Little finger of a robot hand, first segment: it needs an outer skin that gives it a finger's shape and keeps hands off the gears.

Origin on the root pin, y to the back, z to the tip.
- Segment core: 10 mm wide, y -4.7 to 7.1, M2 thread in its back at z = 16.5.
- Next joint: z = 31.5, pin ends at x = ±5. The next segment folds about 98° to the front.
- Gear case at the root: 12 mm wide, to y 15.9 and z 7.2. An angle sensor of 4.2 mm radius reaches x = 8. Your part turns 78° round both. The case's top is open as far back as y = 7, and at full bend the wheel's teeth rise there to z = 8.
- A fork in front of the case, 8 mm wide, reaches 8 mm from the root pin. It holds a strut that runs up through the core to the next segment. Your part turns round this too.
- A flat lead, 1 mm wide, runs down the side at x < 0, near y = 1.2.
- A 1.5 mm key must reach the case's worm, at y = 10.5, once the finger is bent 4°.

The next finger is 20 mm away. The skin goes on over the bare tip, before the next segment's skin and the fingertip's collar and glued cap, and must come off again. Quantity: 300 a year. Dry rooms, light handling.

The sleeve has to slide over the finger's joined cores and then clear the gear case, so its inside is a straight channel that opens into a larger room at the root. PA12 powder printing makes both without cores or slides, which 300 a year would hardly repay.

The channel is 10.4 mm wide, 0.2 mm clear on each side of the core. Outside, the skin tapers from about 19 mm at the root, inside the 20 mm pitch, to 15.2 mm at the tip. Domed bosses of 5.6 mm radius cover the pin ends of the next joint. An 8 mm radius scoop in front lets the next segment fold in.

One countersunk M2 screw from behind holds it, so once the cap and skins beyond it are off, it comes off without touching the joints. A groove beside the core takes the flat lead. A 2.4 mm slot in the back is set at 4° to pass the key. One side also has a 2.4 mm hole.

The skin keeps hands off the gears of a straight finger only. At 78° its back edge stands about 10 mm above the case, the wheel's teeth lie open in that gap, and it shuts on a fingertip as the finger straightens. A longer back can't close the gap: to meet the case at 78°, it would have to run on round the root pin to z = -14 on the straight finger, through the case itself. A lid over the teeth would be in the core's way as the finger straightens, and wouldn't save the fingertip.

So this need stays unmet, and the lead engineer must choose before the part is made. Either the host cuts the motors' power whenever hands can reach the knuckles, and a label on the hand says so, or the whole knuckle is laid out anew with its gears shut in and no gap that can shut on a fingertip. The first is the smaller change, but it only stills the teeth and doesn't cover them.

CAD program (build123d, mm):

```python
"""Finger first sleeve short."""

import math
from build123d import *

EYE = "eye"
SIZES = {"short": (31.5, 22.5, 0.5, 5), "standard": (38, 26, -2, 1), "long": (39.5, 28, -2, -1)}
CLEAR = {1.6: 1.8, 2: 2.4, 3: 3.4}
SUNK_HEAD = {2: 4.48, 3: 6.72}  # ISO 10642
MODULE = 0.5
WORM_D = 6
KEY_WAY, KEY_FROM = 2.4, 4  # width of the release key's slots, and the bend from which a finger's sleeve lets it pass
FINGER_TEETH = 30
BASE_TEETH = 36
FINGER_CENTRES, BASE_CENTRES = ((WORM_D + MODULE * teeth) / 2 for teeth in (FINGER_TEETH, BASE_TEETH))
CASE_HALF = 6
SENSOR_R = 4.2
SENSOR_HEIGHT = 2
FORK_HALF = 4
OUTER_HALF = 5
INNER_HALF = 3.5
CORE_FRONT = -4.7
CORE_BACK = 7.1
SHOULDER = 7.5
FIRST_SCREW = 16.5
SCREW_SEAT = 8.6
PADDLE_HALF = 3.4
ARRAY_THICK = 0.4
FLEX_WIDTH = 1
FLEX_Y = 1.2
FLEX_JOG = 3.5
SLIDE = 0.2  # room between a sleeve and what it slides over
BOSS_R, BOSS_TOP, BOSS_GAP = 5.6, 8.3, 0.3  # round bosses over the joint pins
CRANK_ROOM = (0.3, 3)
ROOT_NOTCH = (-4.5, 4.3)
SCOOP_R = 8
FIRST_SCOOP = 11.5
SIDE_HOLE = 2.4
FIRST_SIDE_HOLE = (-3, 15)
STRUT_NOTCH = (2.6, 8.6)  # half width and top of the notch in the middle finger's first sleeve


def outline(*nodes):
    """A face of lines and tangent arcs through corners and round eyes, counter-clockwise."""
    circles = [(Vector(*node[:2]), node[2] if EYE in node else 0) for node in nodes]
    runs = []
    for (a, ra), (b, rb) in zip(circles, circles[1:] + circles[:1]):
        out = (b - a).normalized().rotate(Axis.Z, -math.degrees(math.acos((ra - rb) / (b - a).length)))
        runs.append([a + out * ra, b + out * rb])
    ways, arcs = [(b - a).normalized() for a, b in runs], []
    for k, node in enumerate(nodes):
        if len(node) == 3:
            back = node[2] * math.tan(math.radians(ways[k - 1].get_angle(ways[k])) / 2)
            runs[k - 1][1] -= ways[k - 1] * back
            runs[k][0] += ways[k] * back
        if len(node) > 2:
            arcs.append(Edge.make_tangent_arc(runs[k - 1][1], ways[k - 1], runs[k][0]))
    return Face(Wire([Edge.make_line(a, b) for a, b in runs if (b - a).length > 1e-6] + arcs))


def box(u0, u1, v0, v1, r=0):
    return outline(*((u, v, r) if r else (u, v) for u, v in ((u0, v0), (u1, v0), (u1, v1), (u0, v1))))


def disc(centre, r):
    return Pos(*centre) * Face(Wire.make_circle(r))


def level(axis, at):
    """The sketch plane across an axis: (y, z) for x, (x, z) for y, (x, y) for z."""
    return {"x": Plane.YZ.offset(at), "y": Plane.XZ.offset(-at), "z": Plane.XY.offset(at)}[axis]


def along(axis, sign=1):
    return Vector(*(math.copysign(1, sign) * (axis == name) for name in "xyz"))


def pad(axis, sketch, start, end, mode=Mode.ADD):
    extrude(level(axis, start) * sketch, amount=abs(end - start), dir=along(axis, end - start), mode=mode)


def pocket(axis, sketch, start, end):
    pad(axis, sketch, start, end, Mode.SUBTRACT)


def spin(axis, centre, start, sign, profile, mode=Mode.ADD):
    """Revolves a profile of (radius, depth) about an axis through centre, from start in the direction of sign."""
    mouth = Plane(level(axis, start).from_local_coords(centre), z_dir=along(axis, sign))
    revolve(mouth * (Plane.XZ * outline(*profile)), Axis(mouth.origin, mouth.z_dir), mode=mode)


def holes(axis, centres, d, start, end, lead=0):
    """Holes from start to end, with a 90 degree chamfer or countersink at the mouth."""
    r, depth = d / 2, abs(end - start)
    mouth = [(r + lead, 0), (r, lead)] if lead else [(r, 0)]
    for centre in centres:
        spin(axis, centre, start, end - start, [(0, 0), *mouth, (r, depth), (0, depth)], Mode.SUBTRACT)


def sunk_holes(axis, centres, thread, start, end, sink=0):
    holes(axis, centres, CLEAR[thread], start, end, (SUNK_HEAD[thread] - CLEAR[thread]) / 2 + sink)


def section(z, x0, x1, y0, y1, mid, front, back, slope):
    x = (x0 + x1) / 2
    ring = [Vector(u, v, z + slope * v) for u, v in ((x1, mid), (x1, y1), (x, y1), (x0, y1), (x0, mid), (x0, y0), (x, y0), (x1, y0), (x1, mid))]
    quarters = [(*ring[2 * k:2 * k + 3], full) for k, full in enumerate((back, back, front, front))]
    return Wire([Edge.make_bezier(a, a + (corner - a) * full, b + (corner - b) * full, b) for a, corner, b, full in quarters])


def skin(rows, ruled=False):
    return Solid.make_loft([section(*row) for row in rows], ruled)


def joint_bosses(length, r=BOSS_R):
    """Domed bosses that cover the ends of a joint's pins."""
    for side in (-1, 1):
        spin("x", (0, length), 0, side, [(0, OUTER_HALF + SLIDE), (r, OUTER_HALF + SLIDE), (r, BOSS_TOP - 0.5, 0.8), (0.45 * r, BOSS_TOP, 12), (0, BOSS_TOP)])


def sleeve_channel(screw, front=-PADDLE_HALF - ARRAY_THICK):
    """The way for the cores, the touch array and its lead, which the sleeve slides over from the tip, and the seat of its screw."""
    pocket("z", box(-OUTER_HALF - SLIDE, OUTER_HALF + SLIDE, front - SLIDE, CORE_BACK), -10, 60)
    pocket("z", box(-INNER_HALF - SLIDE, INNER_HALF + SLIDE, CORE_FRONT - SLIDE, 0), -10, 60)
    holes("y", [(0, screw)], SUNK_HEAD[2] + SLIDE, 25, SCREW_SEAT)
    sunk_holes("y", [(0, screw)], 2, SCREW_SEAT, 0)


def crank_room(length, half):
    """The relief inside a sleeve's back, which the next core's crank and its strut's eye swing through."""
    depth, reach = CRANK_ROOM
    pocket("z", box(-half - SLIDE, half + SLIDE, 0, CORE_BACK + depth), length - reach, length + reach)


def scoop(length, depth):
    """The round scoop in a sleeve's palm side, which the next segment folds into."""
    pocket("y", disc((0, length - depth + SCOOP_R), SCOOP_R), -12, -3)


def key_slot(least_bend):
    """The slot in a sleeve's back, through which the release key reaches the top of the worm."""
    pocket("x", Rot(0, 0, -least_bend) * box(FINGER_CENTRES - KEY_WAY / 2, 25, -5, 40), -KEY_WAY / 2, KEY_WAY / 2)


def flex_groove(face, way):
    """Room for the touch array's tail, beside a core or a gear case of this half width."""
    pocket("x", way, -face - FLEX_WIDTH - BOSS_GAP, 0)


size = "short"

length, _, front_edge, back_edge = SIZES[size]
rows = [(-3, -9.5, 9.5, -8.7, 18.8, 1, 0.98, 0.98, 0), (8, -9.2, 9.2, -8.6, 17.6, 1, 0.92, 0.96, 0),
        ((length + 8) / 2, -8.4, 8.4, -8.1, 12.6, 1, 0.82, 0.88, 0), (length - SLIDE, -7.6, 7.6, -7.2, 8.9, 1, 0.8, 0.92, 0)]
sensor, case = CASE_HALF + SENSOR_HEIGHT + BOSS_GAP, CASE_HALF + BOSS_GAP
with BuildPart() as sleeve:
    add(skin(rows))
    pocket("x", outline((-12, -5), (22, -5), (22, back_edge), (ROOT_NOTCH[0], front_edge, 2), ROOT_NOTCH, (-12, ROOT_NOTCH[1])), -12, 12)
    pocket("x", box(-12, -3, length - BOSS_R - 1, length + 1), -12, 12)
    scoop(length, FIRST_SCOOP)
    joint_bosses(length)
    sleeve_channel(FIRST_SCREW, CORE_FRONT)
    crank_room(length, INNER_HALF)
    pocket("x", outline((-6, -5), (17.1, -5), (17.1, 3, 6), (15.2, SHOULDER + 2 * BOSS_GAP), (-3, SHOULDER + BOSS_GAP), (-6, 4)), -case, case)
    pocket("x", box(-8, SENSOR_R + 0.4, -8, SENSOR_R + 0.4, SENSOR_R), -sensor, sensor)
    pocket("x", outline((0, 0, 8.35, EYE), (-3, 16)), -FORK_HALF - 0.6, FORK_HALF + 0.6)
    flex_groove(CASE_HALF, box(CORE_FRONT, FLEX_Y + 1.3, 0, SHOULDER + FLEX_JOG))
    flex_groove(OUTER_HALF, outline((CORE_FRONT - SLIDE, 0), (FLEX_Y + 1.3, 0), (FLEX_Y + 1.3, length + BOSS_R), (-BOSS_R - 1, length + BOSS_R),
                                    (-BOSS_R - 1, length - BOSS_R), (CORE_FRONT - SLIDE, length - BOSS_R)))
    key_slot(KEY_FROM)
    holes("x", [FIRST_SIDE_HOLE], SIDE_HOLE, -12, 0)
    if size == "long":
        pocket("y", box(-STRUT_NOTCH[0], STRUT_NOTCH[0], 0, STRUT_NOTCH[1], 1.2), -12, 0)

result = sleeve.part
```
